A cover is needed over the mower's drive motors and looms, behind the engine. The remote control, 0.8 kg, also rides on it, standing loose in the middle; allow jolts of 5 g. 400 a year.

Measure back from the crankshaft and out from the centreline; the tops of the supports are the height datum. Set the mower to a 130 mm cut first: the engine moves up to 20 mm forward as the cut is lowered.

- Supports with M6 threads: 275 mm out at 138 mm back, and 233 mm out at 270 mm back, both sides.
- The engine's filler rises through this level, up to 152 mm back and 106 mm out.
- Hinge knuckles of the box behind begin at 298 mm back.
- A charging socket for a 22 mm hole faces forward on the right: 210 mm out, 104 mm back, 46 mm down.

It must lift off for service. Rain, sun, and hands reaching over it.

Four M6 screws from above hold a single folded sheet, so it lifts once they are out, and comes away when the lead is taken off the charging socket. It is laser-cut S355, 2 mm thick, powder-coated.

The plan is a U. The middle begins 168 mm back, 16 mm behind the filler, while two wings run forward to 104 mm and cover the motors. The rear edge stops at 296 mm, 2 mm short of the hinge knuckles. Lips 20 mm deep along the sides and the wings' fronts stiffen the sheet; the rear corners are rounded to 35 mm.

On the right wing the front lip deepens to a 72 mm tab with a 22.3 mm hole for the socket, which saves a bracket.

The remote at 5 g weighs 39 N. Across the 466 mm between the rear screws, it puts about 54 MPa on the flat middle, and the sheet's own weight at 5 g adds 31 MPa. The total of 85 MPa is far below the steel's yield of 355 MPa. That suits a transmitter, but the middle isn't a step to stand on.

CAD program (OpenSCAD, mm):

```openscad
// Top plate. The origin lies in its upper face, 2 mm above the tops of the supports,
// on the centreline at the crankshaft; +y is back and +x is left.

$fn = 192;
eps = 0.01;

CLEAR_6 = 6.6;  // clearance hole
THIN = 2;  // covers, and their bend radius
THIN_R = 2;
RAIL_X = 275;
TOP_X = 288;
TOP_FRONT = 104;
TOP_REAR = 296;
TOP_LIP = 20;
TOP_CORNER = 35;
NOTCH_X = 172;
NOTCH_Y = 168;
NOTCH_R = 6;
TAB_W = 76;
TAB_H = 72;
TAB_R = 10;
SOCKET_DROP = 48;
POST_SCREW_Y = 138;
ANGLE_X = 233;
ANGLE_SCREW_Y = 270;
DEVICE_D = 22;
PANEL_HOLE_D = DEVICE_D + 0.3;

bend = THIN + THIN_R;
edge = TOP_X - bend;
front = TOP_FRONT + bend;

top_screws = [
    for (p = [[RAIL_X, POST_SCREW_Y], [ANGLE_X, ANGLE_SCREW_Y]], s = [1, -1])
        [s * p[0], p[1]]
];

// Points of a quarter bend, from angle a to angle b.
function arc(r, a, b, n = 24) =
    [for (i = [0:n]) let (w = a + (b - a) * i / n) [r * cos(w), r * sin(w) - bend]];

// A rectangle from y = 0 up, centred on x, with its two far corners rounded.
module round_end(width, length, r) {
    hull() {
        translate([-width / 2, 0]) square([width, length - r]);
        for (s = [1, -1])
            translate([s * (width / 2 - r), length - r]) circle(r);
    }
}

// A flange bent down towards +x from a sheet's upper face; it runs along -y.
module flange(length, drop) {
    rotate([90, 0, 0])
        linear_extrude(length)
            polygon(concat(
                [[-1, 0]],
                arc(bend, 90, 0),
                [[bend, -drop], [THIN_R, -drop]],
                arc(THIN_R, 0, 90),
                [[-1, -THIN]]
            ));
}

module sheet() {
    translate([0, 0, -THIN])
        linear_extrude(THIN)
            difference() {
                translate([0, front])
                    round_end(2 * edge, TOP_REAR - front, TOP_CORNER);
                translate([0, front - eps])
                    round_end(2 * NOTCH_X, NOTCH_Y - front + eps, NOTCH_R);
                for (p = top_screws)
                    translate(p) circle(d = CLEAR_6);
            }
}

module flanges() {
    side_end = TOP_REAR - TOP_CORNER - 4;
    for (m = [0, 1])
        mirror([m, 0, 0]) {
            translate([edge, side_end, 0])
                flange(side_end - front - 1, TOP_LIP);
            translate([edge - 1, front, 0])
                rotate([0, 0, -90])
                    flange(edge - 1 - NOTCH_X, TOP_LIP);
        }
}

module socket_tab() {
    translate([-NOTCH_X - TAB_W / 2, TOP_FRONT + THIN, 0])
        rotate([90, 0, 0])
            linear_extrude(THIN)
                difference() {
                    translate([0, -bend])
                        mirror([0, 1])
                            round_end(TAB_W, TAB_H - bend, TAB_R);
                    translate([0, -SOCKET_DROP]) circle(d = PANEL_HOLE_D);
                }
}

union() {
    sheet();
    flanges();
    socket_tab();
}
```
